This is the battery lid on top of a hand-held corkscrew, opened without tools by people with weak hands, 300,000 a year. It closes a rim 42.6 mm across with a 36 mm bore; from the rim's top face, two opposite slots have roofs 3.1 mm and floors 5.0 mm down, entries 6.7 mm wide that reach 19.3 mm from the axis, and a sprung bump 0.7 mm high that the lid must pass in its 26° turn, which locks it clockwise from above and lies half on each side of the centre plane through the slots. Four AA cells, their axes 7.5 mm from both centre planes, push up with 4.5 N each, and the lid carries two contact strips of 22 × 7 × 0.3 mm, each with two 1.6 mm holes 3.6 mm apart, which must join the cells in pairs across the slots' centre plane once it is locked.

The cells lift the lid with 4 × 4.5 = 18 N, so each of two bayonet lugs carries 9 N. That is light work for moulded ABS, with a slide behind each lug. The lugs are 6 mm wide and 1.6 mm thick and reach 19.1 mm from the axis, which passes the entries and leaves 0.3 mm of height in the slots. A neck 35.6 mm across centres the lid in the bore.

The disc is 40.6 mm across and 2.4 mm thick with a rounded edge. Two finger wells 1.1 mm deep leave a 6 mm bar across the middle to turn it by.

Each contact strip sits on two 1.5 mm posts, which are heat-staked over it, so no screws are needed. The posts are set 13° round from the lugs, half the turn, so that the strips line up with the cells when the lid is locked.

The model, in FreeCAD:

```python
"""Cap. The origin is on the axis at the disc's underside, 0.3 mm above the rim's top face when the lid is locked; +z is up."""

import math

import FreeCAD as App
import Part
from FreeCAD import Vector

DRAFT, PLAY, WALL = 0.5, 0.2, 1.5
CAP_R = 20.3
CAP_T = 2.4
CAP_ROUND = 1.7
CHASSIS_R = 19.5
LUG_W, LUG_T, LUG_R, LEG_R, LUG_DROP, CAP_TURN = 6, 1.6, 19.1, 16.4, 3.4, 26  # bayonet
GRIP_R, GRIP_BAR, GRIP_DEPTH = 13, 6, 1.1  # two finger wells leave a bar to turn the cap by
GRIP_ROUND, GRIP_DRAFT = 2, 10
BAY_R = CHASSIS_R - WALL
CELL_AT = 7.5
BRIDGE_T = 0.3
BRIDGE_HOLES = [(-1.8, 0), (1.8, 0)]
POST_D = 1.5
HEAD_D = 2.5
HEAD_H = 0.5

Z = Vector(0, 0, 1)


def post(height, staked):
    """A post through a strip that ends at that height: with its head, or as moulded."""
    length = height + (0 if staked else HEAD_H * (HEAD_D / POST_D) ** 2)
    part = Part.makeCylinder(POST_D / 2, length)
    if staked:
        part = part.fuse(Part.makeCylinder(HEAD_D / 2, HEAD_H, Vector(0, 0, height)))
    return part


def outline(inset, z):
    """The outline of the finger well at +x, moved inwards by inset, at height z."""
    bar_x = GRIP_BAR / 2
    # centres of the corner rounds
    x = bar_x + GRIP_ROUND
    y = math.sqrt((GRIP_R - GRIP_ROUND) ** 2 - x**2)
    angle = math.degrees(math.atan2(y, x))
    return Part.Wire([
        Part.makeLine(Vector(bar_x + inset, y, z), Vector(bar_x + inset, -y, z)),
        Part.makeCircle(GRIP_ROUND - inset, Vector(x, -y, z), Z, 180, 360 - angle),
        Part.makeCircle(GRIP_R - inset, Vector(0, 0, z), Z, -angle, angle),
        Part.makeCircle(GRIP_ROUND - inset, Vector(x, y, z), Z, angle, 180),
    ])


staked = True

cap = Part.makeCylinder(CAP_R, CAP_T)
cap = cap.makeFillet(CAP_ROUND, [e for e in cap.Edges if e.BoundBox.ZMin > CAP_T / 2])

inset = GRIP_DEPTH * math.tan(math.radians(GRIP_DRAFT))
well = Part.makeLoft([outline(0, CAP_T), outline(inset, CAP_T - GRIP_DEPTH)], True, True)
cap = cap.cut(well).cut(well.rotated(Vector(0, 0, 0), Z, 180))

# neck that centres the cap
neck = Part.makeCylinder(BAY_R - PLAY, 1, Vector(0, 0, -1)).cut(
    Part.makeCylinder(BAY_R - PLAY - 1, 1, Vector(0, 0, -1))
)

# bayonet legs
leg, low = BAY_R - PLAY, -LUG_DROP - LUG_T
profile = [(LEG_R - 0.1, 0), (LEG_R, low), (LUG_R, low), (LUG_R, -LUG_DROP), (leg, -LUG_DROP), (leg, 0)]
ring = Part.Face(Part.makePolygon([Vector(x, 0, z) for x, z in profile + profile[:1]])).revolve(
    Vector(0, 0, 0), Z, 360
)
top_x = LUG_W / 2
low_x = top_x + low * math.tan(math.radians(DRAFT))
section = [(-top_x, 0), (top_x, 0), (low_x, low), (-low_x, low)]
blade = Part.Face(Part.makePolygon([Vector(x, -CAP_R, z) for x, z in section + section[:1]])).extrude(
    Vector(0, 2 * CAP_R, 0)
)
legs = ring.common(blade)

cap = cap.fuse(neck).fuse(legs)

rivet = post(BRIDGE_T, staked).rotated(Vector(0, 0, 0), Vector(1, 0, 0), 180)
for side in (1, -1):
    for x, y in BRIDGE_HOLES:
        cap = cap.fuse(
            rivet.translated(Vector(x, y + side * CELL_AT, 0)).rotated(Vector(0, 0, 0), Z, CAP_TURN / 2)
        )

result = cap.removeSplitter()
Part.show(result)
```
